Three identical pockets in a robot's cast arm hide the screws of its shoulder joint. Each needs a lid that keeps dust and wiping water off the screws and can be prised out when the joint is serviced: 600 lids a year. A pocket holds six M10 cap screws, four at 68 mm from the joint's axis (at ±8.7° and ±26°) and two at 47 mm (at ±13°). Its outline runs 10.5 mm round each screw's centre and 7.5 mm outside the lines that join them. It is 15 mm deep, and the heads fill the lowest 10 mm. The flat floor round the pockets ends 80.7 mm from the axis. Nothing presses on the lid except a hand.

The pocket sets an odd lobed outline, and the load is next to nothing. Printing in PA12 makes that outline without a mould, which 600 small lids a year would be slow to repay, and the nylon stands up to wiping.

The lid has two steps. A plug follows the pocket's outline with 0.25 mm of play all round and reaches 3.5 mm down, which leaves 1.5 mm above the screw heads. A 3 mm thick plate on top overlaps the pocket's edge by 1.5 mm, so it covers the gap and gives sealant a place to sit. Its outermost edge comes to 80 mm from the joint's axis, inside the 80.7 mm floor. Sealant holds it; screws would need threads between the pockets and gain nothing.

CAD program (CadQuery, mm):

```python
"""J2 bolt cap."""

import math
import cadquery as cq


def polar(r, angle):
    return r * math.cos(math.radians(angle)), r * math.sin(math.radians(angle))


J2_GROUP = [polar(68, a) for a in (-26, -8.7, 8.7, 26)] + [polar(47, a) for a in (13, -13)]  # one of three groups of bolts
LOBE_D = 21
CAP_T = 3
CAP_LIP = 1.5
CAP_PLUG = 3.5


def lobes(d, height):
    """The outline round one group of J2 bolts, extruded from z = 0."""
    body = cq.Workplane("XY").polyline(J2_GROUP).close().offset2D(d / 2 - 3).extrude(height)
    for x, y in J2_GROUP:
        body = body.union(cq.Workplane("XY").center(x, y).circle(d / 2).extrude(height))
    return body


lip = lobes(LOBE_D + 2 * CAP_LIP, CAP_T)
plug = lobes(LOBE_D - 0.5, -CAP_PLUG)

result = lip.union(plug)
```
